Hang a 0.41 kg motor in the open corner of a shelf, so that its belt can be tensioned. Datum: the motor's axis, z 0 at its mounting face, which is level with the shelf's top.

- Motor: 40 mm diameter, a 12.95 mm pilot standing 2.5 mm high, four M3 threads on a 25.4 mm circle at 45°.
- Shelf: solid where y is below −22 or x above 22, with M4 threads at x ±13, y −30.
- The belt runs along x and pulls with about 8 N plus its tension. The motor must shift 1.5 mm either way.
- A 17 mm pulley hub turns above z 5.0.
- Room: x −24.6 to 33.5, y −45 to 28.5, including the shift.
- 100 a year.

The loads are small, so a flat plate on top of the shelf does the job, with the motor hanging below it. It is milled from 6061-T6, 4 mm thick, which leaves 1 mm under the pulley's hub and more than covers the 2.5 mm pilot.

The plate spans x −22 to 28 and y −37 to 21. It rests on the shelf along two sides, behind the motor and to its right, so the motor's weight does not hang on the two screws alone. At the left it stays 1.1 mm clear of its limit with the motor shifted fully that way.

A 13 mm bore centres the pilot, with a lead-in on the motor's side, and four 3.4 mm holes take the M3 screws. Two slots, 4.5 mm wide, lie over the shelf's M4 threads. They run along x and allow 1.5 mm each way, so sliding the plate tensions the belt and keeps the shafts parallel.

The corners are rounded to 2 mm and the plate is anodised.

The part in FreeCAD (millimetres):

```python
"""Motor plate."""

import math
import FreeCAD as App
import Part
from FreeCAD import Vector

DOWN = Vector(0, 0, -1)
CLEAR = {3: 3.4, 4: 4.5, 5: 5.5, 6: 6.6}
LEAD_IN = 0.5
MOTOR_PILOT = 13
MOTOR_PCD = 25.4
MOTOR_PLATE_X, MOTOR_PLATE_Y, PLATE_CORNER = (-22, 28), (-37, 21), 2
MOTOR_PLATE_T = 4
MOTOR_SLOTS = [(-13, -30), (13, -30)]
TENSION = 1.5


def circle_of(pcd, count, start=0):
    turns = [math.radians(start + k * 360 / count) for k in range(count)]
    return [Vector(pcd / 2 * math.cos(t), pcd / 2 * math.sin(t), 0) for t in turns]


def slab(x, y, z):
    """A box from and to along each axis."""
    return Part.makeBox(x[1] - x[0], y[1] - y[0], z[1] - z[0], Vector(x[0], y[0], z[0]))


def holes(points, out, d, depth):
    """Holes into the face that looks along out."""
    return [Part.makeCylinder(d / 2, depth, p, -out) for p in points]


def seats(points, out, d, depth):
    """Bores with a lead-in at the mouth."""
    mouths = [Part.makeCone(d / 2 + LEAD_IN, d / 2, LEAD_IN, p, -out) for p in points]
    return holes(points, out, d, depth) + mouths


def slot(x, y, half, d, depth):
    """A slot along X, its end centres half to each side of (x, y)."""
    r = d / 2
    left, right = x - half, x + half
    wire = Part.Wire([
        Part.LineSegment(Vector(left, y - r, 0), Vector(right, y - r, 0)).toShape(),
        Part.Arc(Vector(right, y - r, 0), Vector(right + r, y, 0), Vector(right, y + r, 0)).toShape(),
        Part.LineSegment(Vector(right, y + r, 0), Vector(left, y + r, 0)).toShape(),
        Part.Arc(Vector(left, y + r, 0), Vector(left - r, y, 0), Vector(left, y - r, 0)).toShape(),
    ])
    return Part.Face(wire).extrude(Vector(0, 0, depth))


MOTOR_HOLES = circle_of(MOTOR_PCD, 4, 45)

# Its slots set the belt's tension; its origin lies on the motor's face
plate = slab(MOTOR_PLATE_X, MOTOR_PLATE_Y, (0, MOTOR_PLATE_T))
corners = [e for e in plate.Edges if e.BoundBox.ZLength > MOTOR_PLATE_T / 2]
plate = plate.makeFillet(PLATE_CORNER, corners)
plate = plate.cut(holes(MOTOR_HOLES, DOWN, CLEAR[3], MOTOR_PLATE_T))
plate = plate.cut([slot(x, y, TENSION, CLEAR[4], MOTOR_PLATE_T) for x, y in MOTOR_SLOTS])
for tool in seats([Vector(0, 0, 0)], DOWN, MOTOR_PILOT, MOTOR_PLATE_T):
    plate = plate.cut(tool)

result = plate.removeSplitter()
Part.show(result)
```
